- Conductor from a switch contact down to a busbar, in SF6: 630 A, 50 kA peak.
- Datum: centre of the contact's underside, a face 24 round with an M10 thread. The housing round it ends 1.5 higher.
- Busbar: 30 high, 10 thick, running sideways. Its centre is 162 below the datum and its front face 63 in front. An M10 bolt passes through it; its head and its nut each sit in a live aluminium shield cup, 41 round and 14.5 high, clamped on the joint.
- A second phase has its busbar the same distance behind. One piece should serve both.
- The third phase's busbar, of the same section, runs sideways under the contact, its top 65 below the datum. At one of the six pieces in a unit it has a joint there, with the same shield cups: they reach up to 59.5 below the datum, 19.5 in front of it and 29.5 behind.
- A ribbed insulator runs forward, its axis 21 above the datum and 24 to the side. Its nearest rib, radius 27, lies 57.5 to 63.5 in front.
- An earthed wall stands 129.5 in front; impulse level 125 kV. Under some of the pieces, an earthed rib on the floor reaches up to 229.5 below the datum.
- 6,000 a year.

The current asks for copper. A flat bar of 32 × 8 mm carries 630/248 = 2.5 A/mm² between its joints. It is bent from drawn bar, drilled 11 mm at both ends and silver plated, which keeps the bolted joints low in resistance.

A single right-angle bend would run level with the contact's underside and hit the insulator's rib, which hangs 6 mm below it. The bar therefore bends down by 25° first, passes about 9 mm under the rib, and turns vertical with a second bend of 65°. The inside radii equal the thickness.

It lies on the front face of the busbar, 58.5 mm from the earthed wall; the shield cups come within 44 mm of the wall and 47 mm of the floor rib. Where the third phase has its joint, a cup of that joint comes within 63 − 19.5 = 43.5 mm of the bar's rear face. Long edges rounded to 3 mm keep the field low there. The cut ends need the same. The cups overhang the lower one by 5.5 mm in the middle, but sharp corners would lie √(16² + 15²) = 21.9 mm from the bolt's axis and stand out 1.4 mm past the cups. The upper one lies bare, about 58 mm from the third phase's busbar and 51.5 mm from the cups of its joint. The edges and corners of both ends are therefore rounded to 3 mm too, before the bar is plated. The lower corners then reach √(13² + 12²) + 3 = 20.7 mm from the bolt's axis: they still pass the cups by 0.2 mm, but are as round there as the long edges. Turned half round about the contact's axis, the same piece reaches the rear busbar.

The part in CadQuery (millimetres):

```python
"""Outer dropper. From the underside of a tulip to its busbar. The rear phase takes the front one's, turned about."""

import cadquery as cq

CLEAR = {3: 3.4, 4: 4.5, 6: 6.6, 8: 9, 10: 11, 12: 13.5}
TANK_FRONT = 346
TANK_BACK = 610
POLE_Y = (TANK_FRONT + TANK_BACK) / 2
FOOT_Z = 532
BAR_W = 30
BAR_T = 10
DROPPER_W = 32
DROPPER_T = 8
BAR_EDGE = 3
BUSBARS = [(POLE_Y - 58, 370), (POLE_Y, 452), (POLE_Y + 58, 370)]


def folded(line, t, width):
    """A folded sheet with inside radius t. The line is one face; the metal lies to its left."""
    points = [cq.Vector(*p) for p in line]
    ways = [(b - a).normalized() for a, b in zip(points, points[1:])]
    near, far, bends = [], [], []
    for k, point in enumerate(points):
        a, b = ways[max(k - 1, 0)], ways[min(k, len(ways) - 1)]
        other = point + cq.Vector(-a.y - b.y, a.x + b.x) * (t / (1 + a.dot(b)))
        near.append((point.x, point.y))
        far.append((other.x, other.y))
        if 0 < k < len(ways):
            radii = (2 * t, t) if a.cross(b).z > 0 else (t, 2 * t)
            bends += [(near[-1], radii[0]), (far[-1], radii[1])]

    sheet = cq.Workplane("YZ").polyline(near + far[::-1]).close().extrude(width / 2, both=True)
    for corner, radius in bends:
        sheet = sheet.edges(cq.selectors.NearestToPointSelector((0, *corner))).fillet(radius)
    return sheet


def dropper_line(phase):
    y, z = BUSBARS[phase][0] - POLE_Y - BAR_T / 2 - DROPPER_T, BUSBARS[phase][1] - FOOT_Z
    jog = [(-28, 0), (-28, -30), (y, -52)] if phase == 1 else [(-26, 0), (y, -21)]
    return [(18, 0), *jog, (y, z - BAR_W / 2)]


phase = 0

y, end = dropper_line(phase)[-1]
part = (
    folded(dropper_line(phase), DROPPER_T, DROPPER_W)
    .faces("<X or >X or >Y or <Z")  # both flanks and both cut ends
    .edges()
    .fillet(BAR_EDGE)
)
foot_hole = cq.Workplane("XY").circle(CLEAR[10] / 2).extrude(-DROPPER_T)
bar_hole = cq.Workplane("XZ", origin=(0, y, end + BAR_W / 2)).circle(CLEAR[10] / 2).extrude(-DROPPER_T)

result = part.cut(foot_hole).cut(bar_hole)
```
